On a robot car a camera's plastic cradle has to be fixed to a small turntable, and this bracket does it. The turntable's flat top is z = 0 and its axis the centre; it has M3 threads on a 10 mm square. The cradle stands over the bracket on two legs, 18 mm wide along y, whose inner faces are at x ±12.5. M3 screws come in through each leg at y ±5, 7.5 mm up, and need nuts inside. The cradle's underside is 12 mm up. The pan servo can twist the joint with 2 N m, and the camera head weighs under half a kilogram. Make 200 a year.

Both joints are flat faces at right angles, so a U of 2 mm 5052-H32, laser-cut and folded, is enough. It is 25 mm over its ears, to go between the cradle's legs, and as wide as they are, 18 mm. The legs stand 25 mm apart too, which leaves no play, and with 0.2 mm of error in the folds or the plastic many pairs would jam. The cradle's designer is therefore asked to open its gap to 25.4 mm, 0.2 on each side; the screws then draw the ears out against the legs. Narrowing the bracket by as much instead would bring its nuts within 0.15 mm of the screw heads in the base. The ears end at 11.5 mm, which leaves 0.5 under the cradle.

The base has four clearance holes for M3 on the 10 mm square. Their cap heads reach to x 7.75, and the bends, with 2 mm inner radius, begin at 8.5, so the heads sit flat. The nuts inside the ears are 2.4 mm thick and end at x 8.1, which just clears those heads. All eight holes, in base and ears, have their edges only 1.8 mm from a bend, less than the sheet's thickness, so folding would pull them oval if they were cut to size first. They are laser-cut at 2.5 mm, which keeps their edges 2.25 mm from the bends, and drilled out to 3.4 after folding. The model shows the finished bracket, so the flat pattern for the laser is to have all eight at 2.5.

At 2 N m each ear is pushed along its own plane with 2/0.025 = 80 N, 7.5 mm up. An ear 18 mm wide bends there by 80 x 7.5/(2 x 18²/6) = 5.6 MPa. The ears are stiff in exactly the direction that panning loads.

The model, in FreeCAD:

```python
"""Pan yoke."""

import FreeCAD as App
import Part
from FreeCAD import Vector

SIDES = (1, -1)
CLEARANCE = {2.5: 2.9, 3: 3.4, 4: 4.5, 5: 5.5, 6: 6.6, 8: 9}
HORN_HOLES = 10
DECK_T = 2
YOKE_X, YOKE_W, YOKE_H, YOKE_SCREW_Z = 12.5, 18, 11.5, 7.5


def grid(size, centre=(0, 0)):
    """The four corners of a hole pattern."""
    return [(centre[0] + i * size[0] / 2, centre[1] + j * size[1] / 2) for i in SIDES for j in SIDES]


def rounded_block(x, y, bottom, top, radius):
    """Block about the z axis with its two bottom edges along y rounded."""
    block = Part.makeBox(2 * x, 2 * y, top - bottom, Vector(-x, -y, bottom))
    edges = [e for e in block.Edges if e.BoundBox.YLength > y and abs(e.CenterOfMass.z - bottom) < 0.01]
    return block.makeFillet(radius, edges)


YOKE_SCREWS = [(s * 5, YOKE_SCREW_Z) for s in SIDES]

x, y = YOKE_X, YOKE_W / 2

# Folded sheet with inner bend radius DECK_T
yoke = rounded_block(x, y, 0, YOKE_H, 2 * DECK_T)
yoke = yoke.cut(rounded_block(x - DECK_T, y + 1, DECK_T, YOKE_H + 1, DECK_T))

# Upper corners of the flanges
corners = [
    e for e in yoke.Edges
    if abs(e.CenterOfMass.z - YOKE_H) < 0.01 and abs(abs(e.CenterOfMass.y) - y) < 0.01
]
yoke = yoke.makeFillet(2, corners)

# All eight holes are laser-cut at 2.5 and drilled out to this size after folding
radius = CLEARANCE[3] / 2
holes = [Part.makeCylinder(radius, DECK_T, Vector(px, py, 0)) for px, py in grid((HORN_HOLES, HORN_HOLES))]
for s in SIDES:
    for py, pz in YOKE_SCREWS:
        holes.append(Part.makeCylinder(radius, DECK_T, Vector(s * x, py, pz), Vector(-s, 0, 0)))

result = yoke.cut(holes).removeSplitter()
Part.show(result)
```
